Outdoors on a tilting head, two tubes like this each shelter a camera; the yearly need is 600. Take the tilt axis, which crosses the tube at mid-length, as the origin. End caps close the tube 116 mm before and behind it, each with M4 screws at (±40, 38) and (±42, −42), across and up. A curved sun shield of 62 mm inner radius, centred 3 mm above the axis, is glued on top. On one flank, 62 mm from the middle, sits a hub with a 76 mm flange, a 43.94 mm boss reaching 17 mm inward, and M4 screws at (±31, −3) and (±23, −21), along and up. The camera's cradle slides in from the front: 60 mm wide, from 58 mm below the axis to 29 above, with tabs out to ±45 between 13 and 29. A hand may load the tube with 150 N.

The section is the same from end to end, and 600 lengths a year pay for a die, so I extrude it in 6063-T6 and saw it to 232 mm.

The top is an arc of 62 mm radius that the shield lies on. Below, the flanks slope in to a flat keel, which leaves room for the cradle's foot. The general wall is 3.2 mm.

The die also forms the fastenings. Four screw ports, 10 mm across with a 3.3 mm core, grow out of the wall and are tapped M4 at both ends. They stay above and beside the cradle's path.

At the flanks the wall thickens to 6.4 mm. That gives the hub's screws over eight turns of thread; 150 N at the tube's end, 116 mm away, is only 17 N m there. What remains is to bore the 44 mm seat, tap the holes and powder coat with the threads and the seat masked. The boss has only 0.06 mm of play, and a coat 0.06 mm thick would take 0.12 mm off the bore.

The part in CadQuery (millimetres):

```python
"""Pod tube."""

from math import atan2, cos, degrees, pi, sin, tan
import cadquery as cq

POD_R = 62
POD_CROWN = 3
POD_CHINE = -28
POD_KEEL = (36, -64)
POD_WALL = 3.2
POD_PAD = 6.4
POD_TUBE = 116
POD_SCREWS = [(-40, 38), (40, 38), (-42, -42), (42, -42)]
POD_HUB_BOSS = 44
POD_HUB_SCREWS = [(-31, -3), (31, -3), (-23, -21), (23, -21)]

back = cq.Workplane("YZ", origin=(-POD_TUBE, 0, 0))
front = cq.Workplane("YZ", origin=(POD_TUBE, 0, 0))
side = cq.Workplane("XZ", origin=(0, -POD_R, 0))


def pod_body(grow=0.0):
    """Round above, with a chine and a flat keel below, over the tube's whole length."""
    radius, keel_x, keel_y = POD_R + grow, POD_KEEL[0], POD_KEEL[1]
    lean = atan2(POD_R - keel_x, POD_CHINE - keel_y)
    chine, keel = (radius, POD_CHINE - grow * tan(lean / 2)), (keel_x + grow * tan(pi / 4 - lean / 2), keel_y - grow)
    return (
        back.polyline([(radius, POD_CROWN), chine, keel, (-keel[0], keel[1]), (-radius, chine[1]), (-radius, POD_CROWN)])
        .threePointArc((0, POD_CROWN + radius), (radius, POD_CROWN))
        .close()
        .extrude(2 * POD_TUBE)
        .edges("|X")
        .filter(lambda e: e.Center().z < POD_CROWN - 1)
        .fillet(5 + grow)
    )


def pod_room():
    # thick sides for the hub's screws
    pads = (
        back.pushPoints([(POD_R, -10), (-POD_R, -10)])
        .rect(2 * POD_PAD, 44)
        .extrude(2 * POD_TUBE)
        .edges("|X")
        .fillet(3)
    )
    room = pod_body(-POD_WALL).cut(pads)
    for x, y in POD_SCREWS:  # the screw ports grow out of the wall
        if y > 0:
            way = atan2(y - POD_CROWN, x)
        else:
            way = atan2(POD_KEEL[0] - POD_R, x / abs(x) * (POD_CHINE - POD_KEEL[1]))
        port = (
            back.center(x + 5 * cos(way), y + 5 * sin(way))
            .slot2D(20, 10, degrees(way))
            .extrude(2 * POD_TUBE)
        )
        room = room.cut(port)
    return room


POD_THREAD, POD_SEAT_DEPTH = 14, 14

tube = (
    pod_body()
    .cut(pod_room())
    .cut(back.pushPoints(POD_SCREWS).circle(1.65).extrude(2 * POD_TUBE))
    .cut(front.pushPoints(POD_SCREWS).circle(4 / 2).extrude(-POD_THREAD))
    .cut(back.pushPoints(POD_SCREWS).circle(4 / 2).extrude(POD_THREAD))
    .cut(side.circle(POD_HUB_BOSS / 2).extrude(-POD_SEAT_DEPTH))
    .cut(side.pushPoints(POD_HUB_SCREWS).circle(4 / 2).extrude(-(POD_PAD + 1)))
)

result = tube
```
